In a sputter coater's earthed lid, a live M5 stud at up to 850 V has to pass into the vacuum, insulated and airtight. Heights run down from the lid's underside: the lid is 11 mm thick with a 10 mm hole and holds an 11 × 1.5 O-ring in a 14.2 mm recess round it; an earthed shield 1 mm thick with a 29 mm hole lies against the lid; the stud's flat hexagon, 15 mm across flats, pulls upward with 330 N at 6 mm and seals through a 6 × 1.5 O-ring that this part must house. Two 5 mm ceramic pins, 11.5 mm either side of the axis, cross from lid to cathode and take all torque, a cap above the lid has a 10 mm recess 1.5 mm deep, and sputtered metal must not build a bridge from live to earthed parts; 200 a year.

Sputtered metal settles on every surface it can see, so the shape has to hide some of the insulator as well as separate the metals. I turn it from PTFE rod, which insulates well and seals against O-rings.

A 32 mm flange overhangs the shield's 29 mm hole and stays 0.5 mm below the shield. Metal would have to pass that narrow gap to reach the 24 mm neck, which seats on the lid alone. The flange also shadows the pins, which pass through 5.4 mm holes without loading it.

A 9.8 mm tube lines the lid's hole and ends 1 mm above it, inside the cap's recess, so the stud never faces bare metal. Its bore is 5.2 mm.

The stud's O-ring sits in a recess 1.15 mm deep, which squeezes the 1.5 mm cord by 23%. The hexagon bears on about 105 mm², so 330 N gives 3 MPa. PTFE creeps under that, so the stud needs a spring to keep its pull.

The model, in build123d:

```python
"""Cathode insulator. Origin: the stud's axis on the flange's lower face, 6 mm below the lid's underside; z runs up."""

from build123d import *

ON_PLANE = (Align.CENTER, Align.CENTER, Align.MIN)
CLEAR = {3: 3.4, 4: 4.5, 5: 5.2}
CORD = 1.5
GROOVE_DEPTH = 1.15
TOP_Z = 254
SIDES = (-1, 1)
PLATE_T = 7
LID_T = 11
GLASS_H = 65
GASKET_LIP = 2.5
GLASS_Z = TOP_Z + PLATE_T + GASKET_LIP
SEAL_Z = GLASS_Z + GLASS_H + GASKET_LIP
LID_TOP_Z = SEAL_Z + PLATE_T
LID_Z = LID_TOP_Z - LID_T
LINER_T = 1
INSULATOR_D, INSULATOR_T, INSULATOR_SEAT, FEED_HOLE = 32, 4.5, 24, 10
SHADOW_GAP = 0.5  # between shield and insulator; sputtered metal cannot get through it
KEYS = [(s * 11.5, 0) for s in SIDES]
KEY_PASSAGE = 5.4  # the insulator hides them from the plasma
INSULATOR_Z = LID_Z - LINER_T - SHADOW_GAP - INSULATOR_T
STUD_RING = 6


def half_section(*points):
    """The outline of a turned piece, as (radius, z) corners."""
    with BuildSketch(Plane.XZ) as section:
        Polygon(*points, align=None)
    return section.sketch


def gland(bore):
    """The radius of the recess for an O-ring of that bore."""
    return bore / 2 + CORD + 0.1


# Seals on the lid and sleeves stud and key pins; its flange overhangs the shield's hole without touching it
bore, tube, seat = CLEAR[5] / 2, FEED_HOLE / 2 - 0.1, LID_Z - INSULATOR_Z
top = seat + LID_T + 1
with BuildPart() as insulator:
    revolve(half_section((bore, 0), (INSULATOR_D / 2, 0), (INSULATOR_D / 2, INSULATOR_T), (INSULATOR_SEAT / 2, INSULATOR_T),
                         (INSULATOR_SEAT / 2, seat), (tube, seat), (tube, top - 0.4), (tube - 0.4, top), (bore, top)))
    Cylinder(gland(STUD_RING), GROOVE_DEPTH, align=ON_PLANE, mode=Mode.SUBTRACT)
    with Locations(KEYS):
        Hole(KEY_PASSAGE / 2)

result = insulator.part
```
